An air-released chuck in a wet dental mill has a hollow piston. This piece shuts the piston's lower end and lets a purge-air tube through.

Heights count from the piston's lower face, upward.

- The piston's recess is 24.00 mm in diameter and 5 mm deep. It ends at a ledge, above which the bore is 22.2 mm.
- Nothing may stand below the piston's face.
- A fixed tube of 4 mm runs up the axis. The piston slides 5.2 mm along it at most and turns round it at up to 33 rpm.
- A ready-made ring seal, 4 x 8 x 3 mm, closes the gap to the tube.
- Release air at 6 bar acts from below; purge air at 1 bar is above.
- Coolant may get in. It's never taken apart.
- 300 a year.

Pressure comes from below, so I let it push everything home. The plug is a disc 24.04 mm across and 4.9 mm thick, pressed in with 0.04 mm of interference until it meets the ledge. If it were just as thick as the recess is deep, a small error in either could leave it standing below the piston's face. So 4.9 mm is the most that it may measure, which leaves 0.1 mm for the recess. At 6 bar the air adds 440 mm² x 0.6 = 264 N in the same direction, so the press fit only has to hold the purge air's 44 N from above.

The seal lies in a seat 8 mm wide and 4 mm deep, open to the pressure side. The air presses it against the 0.9 mm web above. A 4.8 mm hole in the web clears the tube by 0.4 mm all round, so only the seal touches it.

The seal needs something under it. Between releases the purge air comes down through that hole and pushes it toward the open end of its seat with 38 mm² x 0.1 = 3.8 N, against no more than its own grip. So the seat is 1 mm deeper than the seal, and a stainless ring 8.02 mm across and 1 mm thick is pressed in under it, flush with the plug's face. The ring is a piece of its own, turned from the same bar as the plug. Its 5 mm bore clears the tube by 0.5 mm all round and lets the release air through to the seal. The web of 0.9 mm is ample for the 23 N that the seal puts on it at 6 bar.

The piece is turned from 303 stainless bar, which cuts freely and stands the coolant. The seal's seat comes first, in the same clamping as the hole, so that the two are concentric. A 0.5 mm chamfer on the upper edge starts the press fit.

CAD program (build123d, mm):

```python
"""Piston plug. The purge tube passes it through a seal."""

from build123d import *

LEAD_IN = 0.5
PLUG_D = 24
RECESS = 5  # in the piston, up to the ledge that the plug meets
PLUG_T = 4.9  # at most, so that it stays above the piston's face
PURGE_D = 4
PURGE_SEAL_D = 8
AIR_SEAL_W = 3
SEAL_RING_T = 1  # a ring of its own, pressed in under the seal


def outline(*points):
    """A flat face through (u, v) or (u, v, corner radius)."""
    with BuildSketch() as sketch:
        Polygon(*[p[:2] for p in points], align=None)
        for u, v, radius in (p for p in points if len(p) == 3 and p[2]):
            fillet(sketch.vertices().sort_by_distance((u, v, 0))[0], radius)
    return sketch.sketch


def turned(*profile, mode=Mode.ADD):
    """Revolves (radius, z) about the z axis."""
    revolve(Plane.XZ * outline(*profile), Axis.Z, mode=mode)


r, seat, way = PLUG_D / 2 + 0.02, PURGE_SEAL_D / 2, PURGE_D / 2 + 0.4
low = RECESS - PLUG_T
web = low + SEAL_RING_T + AIR_SEAL_W  # its lower face
with BuildPart() as plug:
    turned((seat, low), (r, low), (r, RECESS - LEAD_IN), (r - LEAD_IN, RECESS), (way, RECESS), (way, web), (seat, web))

result = plug.part
```
